Fingers must not reach the door rails through the upright slot at each side of our delivery robot. Please design the guard for that slot: two a robot, 6,000 a year.

Measure x outward from the robot's middle, y rearward, z from the floor. Three posts with M3 threads end at x 189.5, all at y −149, at z 283, 730 and 905. More posts are impossible, because the lower door's arm travels between the first two. That arm, with its screw heads, reaches out to x 187.8, and at one side of the robot a flat lead stuck across it to x 188.2. Outside the guard, the upper door's arm passes with its inner face at x 197.5, and at the robot's other side a flat lead stuck on that face at x 196.3. The slot runs from z 274 to 921. The rail's carriage to be hidden is 20 mm wide, centred on y −150.

A finger presses with 10 N. The guard is seen when a door is open.

Two moving arms and a lead leave 9.3 mm at one side of the robot and 8.5 mm at the other. The same guard serves both, so it has the 8.1 mm common to them for itself, its screw heads and its bending. A flat bar fits: 25 × 4 mm in 6061-T6, sawn to 640 mm and drilled. No tool is needed, and black anodising makes it disappear in the slot.

The width covers the 20 mm carriage with 1.5 mm to spare in front and 3.5 mm behind. The length, z 275 to 915, fills the slot but for 1 mm below and 6 mm above.

The long span between posts, 447 mm, sets the thickness. With 10 N at its middle, a bar resting freely on two posts would bend 2.0 mm. The third post holds its upper end straighter, which brings this to about 1.2 mm. Directly on the posts, the bar would have only 1.3 mm to the lead on the lower door's arm, and a slight bow in it would use up the rest. So an M3 washer, 0.5 mm thick, must go between each post and the bar, which makes this gap 1.8 mm. A 3 mm bar would bend more than twice as far and touch.

The holes are 3.4 mm. With the washers in place, screws with flat heads of 0.8 mm leave 1.5 mm to the lead on the upper door's arm.

The model, in FreeCAD:

```python
"""Slot guard. Fills the slot between the arms of the two doors, so that no finger reaches rails and belts.

Here y runs up the bar from its middle, which is at z 595 in the robot, and z runs outward from its inner face."""

import FreeCAD as App
import Part
from FreeCAD import Vector

CLEAR = {3: 3.4, 4: 4.5, 5: 5.5, 6: 6.6, 8: 9}  # clearance holes
GUARD = (25, 640, 4)
GUARD_Z = 595
GUARD_SCREW_Z = (283, 730, 905)


def pierce(shape, centres, d, depth):
    """Holes from the XY plane along its normal, in the given shape."""
    return shape.cut([Part.makeCylinder(d / 2, depth, Vector(x, y, 0)) for x, y in centres])


part = Part.makeBox(*GUARD, Vector(-GUARD[0] / 2, -GUARD[1] / 2, 0))
part = pierce(part, [(0, z - GUARD_Z) for z in GUARD_SCREW_Z], CLEAR[3], GUARD[2])

result = part
Part.show(result)
```
